Two cable harnesses meet inside a robot's elbow, and both must be tied to one firm point so that the moving joints on either side do not pull on their plugs. The support is a 4 mm steel plate with two M3 threads at (2.7, −1.7) and (−2.7, 1.7) about the datum. At 36.5 mm above the plate, a 14 mm harness runs parallel to the y axis with its centre at x = 24.5, and a 7 mm harness runs square to the plate with its centre at x = 12.5; the ties are 4.5 mm wide, and 300 arms are made yearly.

The two harnesses leave a gap between x = 16 and 17.5, so a single upright tongue of 1.5 mm sheet fits there and serves one on each face. The bracket is an L: a short foot for the two screws and a tongue 47 mm high, both 10 mm wide.

The ties need different holds because the harnesses cross. For the one that runs along the tongue, a tie goes round the tongue in two edge notches, 5 mm long and 2 mm deep. For the one that runs across, a tie passes through two 5 × 2 mm slots, 12 mm apart, above and below the notches. Neither tie can slide.

DC01 bends cleanly to the 1.5 mm inside radius. The blank is laser cut and bent once. Tumbling takes off the edges that would chafe the cables, and zinc protects the steel.

The model, in CadQuery:

```python
"""Cable bracket."""

import cadquery as cq

CLEAR = {3: 3.4, 4: 4.5, 5: 5.5, 6: 6.6, 8: 9, 10: 11}
BRACKET_T, BRACKET_WIDE, BRACKET_REACH, BRACKET_LONG, BRACKET_TAIL, BRACKET_BOLTS = 1.5, 10, 17.5, 47, 6.2, [(2.7, -1.7), (-2.7, 1.7)]

TIE_NOTCH = dict(at=36.5, long=5, deep=2, slots=12, slot=(2, 5))  # notches for a tie round the tongue, slots for one along it

t, x = BRACKET_T, BRACKET_REACH
bracket = (
    cq.Workplane("XZ")
    .polyline([(-BRACKET_TAIL, 0), (x, 0), (x, BRACKET_LONG), (x - t, BRACKET_LONG), (x - t, t), (-BRACKET_TAIL, t)])
    .close()
    .extrude(BRACKET_WIDE / 2, both=True)
)
bracket = bracket.edges("|Y").edges(cq.selectors.NearestToPointSelector((x, 0, 0))).fillet(2 * t)
bracket = bracket.edges("|Y").edges(cq.selectors.NearestToPointSelector((x - t, 0, t))).fillet(t)

bolts = cq.Workplane("XY").pushPoints(BRACKET_BOLTS).circle(CLEAR[3] / 2).extrude(t)

tongue = cq.Workplane("YZ", origin=(x, 0, TIE_NOTCH["at"]))
notches = (
    tongue.rarray(BRACKET_WIDE, 1, 2, 1)
    .rect(2 * TIE_NOTCH["deep"], TIE_NOTCH["long"])
    .extrude(2 * t, both=True)
)
slots = (
    cq.Workplane("YZ", origin=(x, 0, TIE_NOTCH["at"]))
    .rarray(1, TIE_NOTCH["slots"], 1, 2)
    .rect(*TIE_NOTCH["slot"][::-1])
    .extrude(2 * t, both=True)
)

result = bracket.cut(bolts).cut(notches).cut(slots)
```
